One piece must take a small servo's last gear mesh out to its lever. Heights in mm above the gear beneath it.

- Drive: pinion of 7 teeth, module 0.4, 25 degrees, shift +0.3, tip 3.75, up to 3.7 high, centre distance 6.02; reduce by 3.29.
- Below: 1.4 steel potentiometer shaft, to be turned without play. It ends at 3.7; from 2.2 up, a flat leaves 1.1. At mid-travel the flat faces 0 degrees.
- Roof: 5.16 bore from 3.75 to 5.2, with a face 6.5 across underneath. Inner wall at radius 5.0.
- Stops: ribs under the roof, 3.75 to 4.4 high, with faces at ±110 degrees. Travel is ±95. The pinion lies at 180 degrees.
- Lever: 40-tooth spline, 4.8 over the tips, 4.5 at the roots, ending at 8.2. Its 2 mm tapping screw enters 3.1.

Loads: 0.184 N m at stall, 87 N sideways in the roof, 30 N down when the lever is pushed on. Damp, greased. 200,000 a year.

The ratio gives 23 teeth. At 0.184 N m they carry 184/4.6 = 40 N over a width of 3.5 mm, about 92 MPa at the root by estimate. Damp PA6-GF30 bears about 100, so it stands a stall, though not endless ones. Wheel, journal and spline are injection moulded as one piece.

The journal is 5.1 mm, for 0.06 mm of play in the roof, above a 6.5 mm shoulder that limits end play to 0.1 mm. The bore's flat is 0.04 mm tight on the shaft, so the potentiometer follows without play. The bore's floor rests on the shaft's tip and passes the 30 N down. It is 0.8 mm thick under the 1.6 mm pilot hole, which is 3.7 mm deep.

The stop lug is 30 degrees wide, so it meets ribs at 110 degrees after 95 of travel. It stands on top of the wheel, where the ribs reach it. The underside is cored 2.0 mm deep to even out the walls. The gate lies on the pinion's side, so the weld line falls among teeth that never mesh.

The part in CadQuery (millimetres):

```python
"""Output gear. Here z = 0 is its own underside, which runs 0.05 above the gear beneath it. Constants ending in _Z, _TOP or _CEILING are heights from the servo's base."""

from math import acos, cos, degrees, radians, sin, tan
import cadquery as cq

TURRET_TOP = 27.0
LEAD_IN = 0.3
TURRET_WALL = 0.8
INSIDE_R = 0.25
DECK_TOP = 16.0
TURRET_CEILING = TURRET_TOP - TURRET_WALL
# module, pressure angle, teeth, shift, tip_d, foot_d
WHEELS = [(0.2, 25, 48, -1.2, 9.66, 8.96), (0.25, 20, 40, -1.05, 10.02, 9.38), (0.35, 25, 27, -0.84, 9.65, 8.62), (0.4, 25, 23, -0.28, 9.79, 8.55)]
WHEEL_WIDTHS = [0.9, 1.2, 2.3, 3.5]
TOOTH_THINNING = 0.015
WHEEL_GAP = 0.4
DECK_GAP = 0.25
POCKET_PLAY = 0.1
FLAT_GRIP = 0.04
WHEEL_Z = [DECK_TOP + DECK_GAP + sum(WHEEL_WIDTHS[:k]) + k * WHEEL_GAP for k in range(4)]
SOCKET_Z = WHEEL_Z[3] + WHEEL_WIDTHS[3] + 0.2  # underside of the roof's bearing and of the stop ribs
DIMPLE_D = 1.2
DIMPLE_H = 0.3
SPLINE_TOP = 30.0
SPLINE_TEETH = 40
SPLINE_D = 4.8
SPLINE_ROOT_D = 4.5
JOURNAL_D = 5.1
JOURNAL_TOP = 27.3
BEARING_D, ROOF_PLAY = 6.5, 0.1  # collar under the roof, and the output's end play against it
HORN_PILOT_D, HORN_PILOT_L = 1.6, 3.7  # pilot hole for the horn screw
OUTPUT_HUB_D, OUTPUT_RIM_D, OUTPUT_RECESS, OUTPUT_GATE_R = 3.0, 5.4, 2.0, 3.1  # cored underside
LUG_ANGLE = 30
LUG_R = 4.8
STOP_GAP = 0.15
POT_SHAFT_D = 1.4
POT_FLAT = 1.1
POT_FLAT_Z = 24.0
POT_SHAFT_TOP = 25.5
HORN_SCREW_D = 2.0


def polar(radius, angle):
    return radius * cos(radians(angle)), radius * sin(radians(angle))


def level(z):
    return cq.Workplane("XY", origin=(0, 0, z))


def gear_outline(module, pressure_angle, teeth, shift, tip_d, foot_d):
    """Involute teeth with full round roots. A tooth points along +x."""
    involute = lambda angle: tan(angle) - angle
    pressure, pitch = radians(pressure_angle), 360 / teeth
    base, tip, foot = module * teeth / 2 * cos(pressure), tip_d / 2, foot_d / 2
    thickness = radians(90) + 2 * shift * tan(pressure) - TOOTH_THINNING / module
    slope = lambda r: acos(min(base / r, 1))
    half = lambda r: degrees(thickness / teeth + involute(pressure) - involute(slope(r)))
    radii = [foot + (tip - foot) * (k / 6) ** 1.5 for k in range(7)]
    # Deepest point of the root arc, which leaves the flank along the involute
    gap = radians(pitch / 2 - half(foot))
    root = foot * cos(gap) - foot * sin(gap) * tan((radians(90) - gap - slope(foot)) / 2)

    outline = level(0).moveTo(*polar(foot, -half(foot)))
    for k in range(teeth):
        turn = k * pitch
        rising = [polar(r, turn - half(r)) for r in radii]
        falling = [polar(r, turn + half(r)) for r in reversed(radii)]
        outline = (
            outline.spline(rising[1:], includeCurrent=True)
            .threePointArc(polar(tip, turn), falling[0])
            .spline(falling[1:], includeCurrent=True)
            .threePointArc(polar(root, turn + pitch / 2), polar(foot, turn + pitch - half(foot)))
        )
    return outline.close()


def spline_outline():
    """The 40-tooth serration of the output."""
    pitch, tip, root = 360 / SPLINE_TEETH, SPLINE_D / 2, SPLINE_ROOT_D / 2
    tooth = [(root, -0.4), (tip, -0.1), (tip, 0.1), (root, 0.4)]
    return level(0).polyline([polar(r, (k + part) * pitch) for k in range(SPLINE_TEETH) for r, part in tooth]).close()


def sector(plane, inner, outer, start, angle):
    middle, end = start + angle / 2, start + angle
    return (
        plane.moveTo(*polar(inner, start))
        .lineTo(*polar(outer, start))
        .threePointArc(polar(outer, middle), polar(outer, end))
        .lineTo(*polar(inner, end))
        .threePointArc(polar(inner, middle), polar(inner, start))
        .close()
    )


def flatted(d, across):
    """A shaft's section, measuring across from its flat to the far side."""
    return cq.Sketch().circle(d / 2).push([(across, 0)]).rect(d, d, mode="s").reset()


width = WHEEL_WIDTHS[3]
shoulder, lug, journal, top = (z - WHEEL_Z[3] for z in (SOCKET_Z - ROOF_PLAY, TURRET_CEILING - STOP_GAP, JOURNAL_TOP, SPLINE_TOP))

gear = (
    gear_outline(*WHEELS[3]).extrude(width)
    .union(level(0).circle(BEARING_D / 2).extrude(shoulder))
    .union(level(0).circle(JOURNAL_D / 2).extrude(journal))
    .faces(">Z").edges().chamfer((JOURNAL_D - SPLINE_D) / 3)
)
serration = spline_outline().extrude(top).intersect(
    cq.Workplane(obj=cq.Solid.makeCone(SPLINE_D / 2 - LEAD_IN + top, SPLINE_D / 2 - LEAD_IN, top))
)
gear = gear.union(serration)

# Stop lug, on top of the wheel where the case's ribs reach it
gear = gear.union(sector(level(width), BEARING_D / 2 + STOP_GAP, LUG_R, -LUG_ANGLE / 2, LUG_ANGLE).extrude(lug - width))

recess = (
    level(0).circle(OUTPUT_RIM_D / 2).circle(OUTPUT_HUB_D / 2).extrude(OUTPUT_RECESS)
    .faces(">Z").edges().fillet(2 * INSIDE_R)
)
gear = gear.cut(recess)
gear = gear.cut(level(0).center(-OUTPUT_GATE_R, 0).circle(DIMPLE_D / 2).extrude(DIMPLE_H))

# Bore with a flat that turns the potentiometer without play; its floor bears on the shaft's end
gear = (
    gear.cut(level(0).circle(POT_SHAFT_D / 2).extrude(POT_FLAT_Z + POCKET_PLAY - WHEEL_Z[3]))
    .cut(cq.Workplane(obj=cq.Solid.makeCone(POT_SHAFT_D / 2 + LEAD_IN / 2, POT_SHAFT_D / 2, LEAD_IN)))
    .cut(level(0).placeSketch(flatted(POT_SHAFT_D, POT_FLAT - FLAT_GRIP)).extrude(POT_SHAFT_TOP - WHEEL_Z[3]))
)
gear = (
    gear.cut(level(top).circle(HORN_PILOT_D / 2).extrude(-HORN_PILOT_L))
    .cut(cq.Workplane(obj=cq.Solid.makeCone(HORN_PILOT_D / 2, HORN_SCREW_D / 2, LEAD_IN, pnt=cq.Vector(0, 0, top - LEAD_IN))))
)

result = gear
```
